A short pin carries two cam rollers, one on each side of a flat blade, in an air gripper that makes 5 million strokes. Positions are from the blade's middle, along the pin.

- Blade: 3.7 mm thick, with a 5 mm hole.
- Rollers: 5 mm bore, 3.9 mm wide, inner faces at 1.9 mm on each side. The outer face of each has a seat 7 mm across and 1.4 mm deep.
- Load is 1.81 kN across the pin, shared by both rollers.
- Parts slide past on both sides, so nothing may reach beyond 5.9 mm.
- The pin goes in from one side on the bench, once blade and rollers are in line, and must come out again for repair.

The rollers turn on this pin, so it needs a hard surface over a core that stands shocks. It is turned from 16MnCr5, case-hardened to 60 HRC and ground to 4.97 mm, which slips through blade and rollers.

One end has a head 6.5 mm across and 1.3 mm thick. The other has a groove of 4.2 mm diameter, 0.8 mm wide, for a round-wire snap ring. Both lie in the rollers' seats. The pin ends at 5.75 and 5.8 mm, inside the limit, and the ring can be prised off again.

Each roller presses with 903 N at about 3.15 mm from the middle. The bending moment is 903 × (3.15 − 0.93) = 2.0 N m, or 167 MPa in the shank. The groove lies outside the loaded length, so it weakens nothing.

The model, in CadQuery:

```python
"""Cam pin. z = 0 is the middle of the blade."""

import cadquery as cq

ROLLER_T = 3.9
ROLLER_SEAT_L = 1.4
ROLLER_FLOAT = 0.05
CAM_PIN_D, CAM_PIN_PLAY, CAM_PIN_HEAD_D, CAM_PIN_HEAD_L, CAM_PIN_EDGE = 5, 0.03, 6.5, 1.3, 0.2
SNAP_RING_D = 4.2
SNAP_WIRE_D = 0.8
BLADE_T = 3.7
ROLLER_Z = BLADE_T / 2 + ROLLER_FLOAT
SNAP_RING_Z = ROLLER_Z + ROLLER_T - ROLLER_SEAT_L + ROLLER_FLOAT + SNAP_WIRE_D / 2

shoulder, end = SNAP_WIRE_D / 2 - SNAP_RING_Z, ROLLER_Z + ROLLER_T
groove = (
    cq.Workplane("XY", origin=(0, 0, SNAP_RING_Z))
    .circle(CAM_PIN_D)
    .circle(SNAP_RING_D / 2)
    .extrude(SNAP_WIRE_D / 2, both=True)
)
pin = (
    cq.Workplane("XY", origin=(0, 0, shoulder))
    .circle((CAM_PIN_D - CAM_PIN_PLAY) / 2)
    .extrude(end - shoulder)
    .faces("<Z")
    .workplane()
    .circle(CAM_PIN_HEAD_D / 2)
    .extrude(CAM_PIN_HEAD_L)
    .faces(">Z")
    .edges()
    .chamfer(CAM_PIN_EDGE)
    .cut(groove)
)

result = pin
```
